Equipment cabinets stand above the main beam of a crane-hung lifter, each on two of these supports. A cabinet slides in from the front and is then screwed down.

Measured from the beam's centre line:
- The beam's flat top is 100 mm wide overall; the support lies across it and is fixed to it for good.
- The cabinet floor is 236 mm deep, centred, and lies 40 mm above the beam.
- The floor has M6 threads at 100 mm to the front and to the rear. The screws come from below, with 10 mm heads and 22 mm washers.
- After welding and painting, the frame may be out by 2.5 mm in any direction at the screws.
- A cabinet weighs up to 35 kg.

400 a year are needed.

The 40 mm gap under the cabinet sets the height, so a standard 40 x 40 x 4 tube in S235 fits without machining. It is sawn to 240 mm, which supports the whole 236 mm depth of the floor, and is welded across the beam.

Half a cabinet is only about 170 N, so strength decides nothing. The screws do. They sit 50 mm outside the beam's edge, where a key reaches them from below. Each needs two holes in line. The upper one is 11 mm, which lets an M6 screw float 2.5 mm each way. The lower one is 23 mm and lets the 22 mm washer and the head pass into the tube, where they clamp the upper wall.

Both holes are drilled in one jig, and the rail is the same either way round.

The part in build123d (millimetres):

```python
"""Cabinet rail. X runs from front to rear, Z up; the origin is the middle of the tube, over the beam's centre line and 20 mm above its top."""

import math
from build123d import *

BOTH = (-1, 1)
CUT = Mode.SUBTRACT


def tan(angle):
    return math.tan(math.radians(angle))


RAIL = (40, 40, 4, 6)
RAIL_L = 240
CAB_SCREW_Y = 100
RAIL_HOLE = 11
RAIL_ACCESS = 23


def drilled(at, along, d, depth):
    return {"at": at, "along": along, "d": d, "depth": depth}


RAIL_HOLES = [drilled((s * CAB_SCREW_Y, 0, side * RAIL[1] / 2), (0, 0, -side), d, 13) for s in BOTH for side, d in ((1, RAIL_HOLE), (-1, RAIL_ACCESS))]


def facing(at, along):
    return Plane(origin=at, z_dir=along)


def outline(points, plane=Plane.XZ):
    with BuildSketch(plane) as sketch:
        Polygon(*points, align=None)
    return sketch.sketch


def drill(holes):
    for hole in holes:
        r, depth, mouth = hole["d"] / 2, hole["depth"], facing(hole["at"], hole["along"])
        thread = [(hole["tap"] / 2, 0), (hole["tap"] / 2, hole["tap_depth"]), (r, hole["tap_depth"])] if "tap" in hole else [(r, 0)]
        section = outline([(0, 0), *thread, (r, depth), (0, depth + r * tan(31))], Plane(mouth.origin, mouth.x_dir, -mouth.y_dir))
        revolve(section, Axis(mouth.origin, mouth.z_dir), mode=CUT)


section = RAIL
length = RAIL_L
holes = RAIL_HOLES

w, h, wall, r = section
with BuildPart() as part:
    with BuildSketch(Plane.YZ):
        RectangleRounded(w, h, r)
        RectangleRounded(w - 2 * wall, h - 2 * wall, r - wall, mode=CUT)
    extrude(amount=length / 2, both=True)
    drill(holes)

result = part.part
```
